A rear arm of a model multicopter, a 10 mm square tube, needs a support that makes it fall 6.5 degrees over a flat plate. From the arm's root, M3 screws square to the tube sit at 5, 40 and 106 mm, and its underside is 1.4 mm above the plate at the last one. The steel screw at 5 mm, with a 6 mm sleeve round it, and the plastic one at 40 mm come from above and thread into the support; the third passes through. Steel M3 screws from below, 10 and 34 mm from the root, hold it down. The plate is 1.6 mm thick with a 10.2 x 4.2 mm slot centred at 81 mm. Two 1.8 mm leads cross underneath between 14 and 30 mm. The motor, at 177.5 mm, lifts 3 N. Make two a year.

Three steel screws find their threads here, so I choose aluminium, sawn from flat bar and milled. The block is 8 mm wide, 109.5 mm long and 13.4 mm high at the root.

The leads pass through an arch from 14 to 30 mm, 7 mm high, which leaves 3 mm of metal over its lower end. The edges of its two mouths and of the two holes in its roof are rounded by 0.5 mm: the leads carry the battery's plus and minus to a speed controller, in soft silicone, and with the motors' shaking a sharp aluminium edge can cut into both and short them. The solid stretch from 30 to 45 mm holds the second hold-down screw and the plastic screw. Behind it a second arch, 3.5 mm high, takes out weight and leaves at least 1.7 mm above. Eight 5 mm holes lighten the webs over the arches and the thin tail.

A 10 x 4 mm key, 1.4 mm deep, sets the direction in the plate's slot. The root hole has a 6.2 mm seat, 1 mm deep, for the sleeve. Of the screw holes only the one at 106 mm is left plain, at 3.4 mm.

The model, in build123d:

```python
"""Long wedge."""

from math import cos, radians, sin
from typing import NamedTuple
from build123d import *

M3 = 3
LEAD_IN = 0.3
PLATE_CLEAR = 3.4
ARM_SLOPE = 6.5
ROOT_SCREW = 5
OUTER_SCREW = 40
TAIL_SCREW = 106
ACCESS_D = 6.2
CRUSH_SEAT = 1
WEDGE_W, WEDGE_T, WEDGE_PAST = 8, 1.4, 4.5  # its thickness at the arm's last screw, and how far it runs on
KEY_L = 10
KEY_W = 4
KEY_H = 1.4
KEY_BEFORE = 25
ARCHES = [(14, 30, 7), (45, 72, 3.5)]  # from, to and height, in the long wedge; leads pass through the first
MOUTH_R = 0.5  # rounds the edges that the leads can touch
LIGHT_D, LIGHT_BEFORE, ARCH_HOLES = 5, (8, 14.5), (19, 25.5, 49, 55.5, 62, 68.5)  # lightening holes, before the last screw and over the arches
ANCHOR_XS = (10, 34)  # steel screws that hold the long wedge to the plate


class Arm(NamedTuple):
    x: float
    y: float
    angle: float
    length: float
    screws: tuple  # steel at the root, the others nylon


LONG = Arm(16.5, 12.5, 18, 191, (ROOT_SCREW, OUTER_SCREW, TAIL_SCREW))


def root_height(arm):
    """From the plate to the underside of an arm's root."""
    return WEDGE_T + arm.screws[-1] * sin(radians(ARM_SLOPE))


def wedge_top(arm):
    return Pos(0, 0, root_height(arm)) * Rot(0, ARM_SLOPE, 0)


def key_x(arm):
    return arm.screws[-1] - KEY_BEFORE


def wedge_length(arm):
    return round(arm.screws[-1] * cos(radians(ARM_SLOPE))) + WEDGE_PAST


def lightening_holes(arm):
    return sorted([arm.screws[-1] - before for before in LIGHT_BEFORE] + [*(ARCH_HOLES if arm is LONG else ())])


arm = LONG

top = wedge_top(arm)
with BuildPart() as block:
    Box(wedge_length(arm), WEDGE_W, root_height(arm), align=(Align.MIN, Align.CENTER, Align.MIN))
    split(bisect_by=Plane(top), keep=Keep.BOTTOM)
    with BuildSketch():
        with Locations((key_x(arm), 0)):
            SlotOverall(KEY_L, KEY_W)
    extrude(amount=-KEY_H)
    chamfer(block.faces().sort_by(Axis.Z)[0].edges(), LEAD_IN)
    with Locations(top * Pos(ROOT_SCREW, 0)):
        CounterBoreHole(M3 / 2, ACCESS_D / 2, CRUSH_SEAT)
    with Locations(top * Pos(arm.screws[-1], 0)):
        Hole(PLATE_CLEAR / 2)
    with Locations(*[top * Pos(s, 0) for s in lightening_holes(arm)]):
        Hole(LIGHT_D / 2)
    if arm is LONG:
        with Locations(top * Pos(OUTER_SCREW, 0), *[Pos(x, 0) for x in ANCHOR_XS]):
            Hole(M3 / 2)
        for start, end, height in ARCHES:
            with Locations((start, 0)):
                Box(end - start, WEDGE_W, height, align=(Align.MIN, Align.CENTER, Align.MIN), mode=Mode.SUBTRACT)
        # Both mouths of the leads' arch and the holes in its roof; the edges along y are inner corners or lie on the plate
        start, end, height = ARCHES[0]
        rims = block.edges().filter_by(Axis.Y, reverse=True)
        rims = rims.filter_by_position(Axis.X, start - 0.1, end + 0.1).filter_by_position(Axis.Z, 0.1, height + 0.1)
        fillet(rims, MOUTH_R)

result = block.part
```
